The plastic front cover of a centrifuge carries the control panel. This part backs the cover behind the panel and hangs both on the steel front wall.

- The cover is 2.9 mm thick and leans back 33 degrees from upright at the panel. The panel's middle is 106 mm ahead of the wall's rear face and 58 mm below the deck.
- Four M3 studs come through the cover, at ±145 mm across and ±28 mm up the slope from that middle.
- A circuit board of 272 × 70 mm, centred on the panel, must pass through from the front.
- The wall is 4 mm thick. It has two upright slots, 4 mm wide and 17 mm high, at 156 mm to each side. Their lower edges are 27 mm below the deck.
- Cover and panel weigh about 1.2 kg. Keys are pressed with 4 N.
- Two screws hold the cover's foot. With these out, it must lift off by hand, with the lid open and the deck and side panels in place.

Make 1,500 a year.

The upper fixing cannot be reached under the deck, so it has to be a hook. I bend one piece of 2 mm steel to a U: a frame behind the cover, and two sides that run back to the wall.

The frame is 314 × 86 mm with a window of 278 × 72 mm, so the board passes with 3 mm at its ends and 1 mm above and below. The panel's studs go through four 3.4 mm holes. Their nuts clamp the thin plastic between panel and frame.

Each side is a triangle that narrows to an arm 10 mm high. This rests the weight, and the downward part of a push on a key, on the wall. The arm passes the slot with 1 mm at each side, and its lip drops 5 mm behind the wall. With the lip it is 15 mm high, so in the 17 mm slot it can rise by 6 mm and come free. The lip's front slopes by 2 mm, which pulls the cover home as it is lowered.

CAD program (build123d, mm):

```python
"""Panel frame."""

from build123d import *

FRONT = -318
DECK = 362
WALL_Y = -289  # rear face of the front wall
FASCIA_T = 2.9
SLOPE = 33
CONSOLE_TOP = (46, DECK - 10)
FRAME_W = 314
FRAME_H = 86
HOOK_Z = DECK - 27
PANEL_T = 2
PANEL_DROP = 57
BOARD_SIZE = (272, 70)
PANEL_STUDS, M3_CLEAR = [(u, v) for u in (-145, 145) for v in (-28, 28)], 3.4
PANEL_SEAT = Pos(0, -CONSOLE_TOP[0], CONSOLE_TOP[1]) * Rot(90 - SLOPE, 0, 0) * Pos(0, -PANEL_DROP, 0)
CUT = Mode.SUBTRACT


def outline(corners, inset=0):
    """A polygon whose corners are (u, v) or (u, v, radius)."""
    with BuildSketch() as shape:
        Polygon(*[c[:2] for c in corners], align=None)
        for u, v, radius in (c for c in corners if len(c) == 3):
            fillet(shape.vertices().sort_by_distance((u, v, 0))[0], radius)
        if inset:
            offset(amount=-inset, kind=Kind.INTERSECTION)
    return shape.sketch


def mirrored(corners):
    """The right half of a polygon, and then its left half."""
    return corners + [(-u, *rest) for u, *rest in reversed(corners)]


def channel(width, height, t):
    """The section of a sheet bent to a U, standing on v = 0."""
    half = width / 2
    return outline(mirrored([(half, 0, 2 * t), (half, height), (half - t, height), (half - t, t, t)]))


def spot(place, *point):
    return (place * Pos(*point)).position


PANEL = Pos(0, FRONT, 0) * PANEL_SEAT

edge = [(p.Y, p.Z) for p in (spot(PANEL, 0, side * FRAME_H / 2, depth) for side, depth in ((-1, -16), (-1, 0), (1, 0), (1, -12)))]
hook = [(WALL_Y - 20, HOOK_Z + 10), (WALL_Y + 7, HOOK_Z + 10, 3), (WALL_Y + 7, HOOK_Z - 5, 2), (WALL_Y + 2, HOOK_Z - 5), (WALL_Y, HOOK_Z), (WALL_Y - 20, HOOK_Z, 10)]
with BuildPart() as frame:
    with BuildSketch(Plane(PANEL * Pos(0, 0, -FASCIA_T) * Rot(-90, 0, 0))):
        add(channel(FRAME_W, 120, PANEL_T))
    extrude(amount=120, both=True)
    with BuildSketch(Plane.YZ):
        add(outline(edge + hook))
    extrude(amount=FRAME_W, both=True, mode=Mode.INTERSECT)
    with BuildSketch(Plane(PANEL)):
        RectangleRounded(BOARD_SIZE[0] + 6, BOARD_SIZE[1] + 2, 3)
        with Locations(*PANEL_STUDS):
            Circle(M3_CLEAR / 2)
    extrude(amount=-10, mode=CUT)

result = frame.part
```
